A robot's plastic shin is bolted between two metal knee plates whose inner faces are 38 mm apart. Two M4 bolts pass through plates and shin, 16 mm apart. Plastic creeps under a tight bolt, so each bolt needs something inside the shin that takes the clamping, about 2 kN.

The same part has to spread the knee's torque into the plastic. At 3.8 N m, that is 240 N sideways at each bolt. The hole in the shin will be made to suit your outside diameter, up to 10 mm. Build rate: 60 pieces a year.

The sleeve is as long as the gap, 38 mm, so the plates close on metal. It is cut from 8 mm aluminium tube with a 1.5 mm wall, and the lathe only faces it to length and breaks the outer edges by 0.3 mm. Length is the one size that matters, and facing holds it.

The section is 31 mm², so 2 kN of clamping gives about 65 MPa, well within 6061-T6.

The outside diameter spreads the side load: 240 / (8 x 38) = 0.8 MPa on the plastic, half of what a bare 4 mm bolt would put there. Going to 10 mm would take more material out of the shin for little gain. The 5 mm bore leaves the bolt 1 mm of play, so it goes through both plates without binding.

CAD program (CadQuery, mm):

```python
"""Shin sleeve. Glued into the shin, so that the bolts clamp metal and not plastic."""

import cadquery as cq

SPAN = 38              # between the inner faces of the knee plates
SLEEVE_D = 8
SLEEVE_WALL = 1.5
SLEEVE_EDGE = 0.3
d = SLEEVE_D
bore = SLEEVE_D - 2 * SLEEVE_WALL
length = SPAN
edge = SLEEVE_EDGE

result = (
    cq.Workplane("XY")
    .circle(d / 2)
    .extrude(length)
    .edges("%CIRCLE")
    .chamfer(edge)
    .faces(">Z")
    .workplane()
    .hole(bore)
)
```
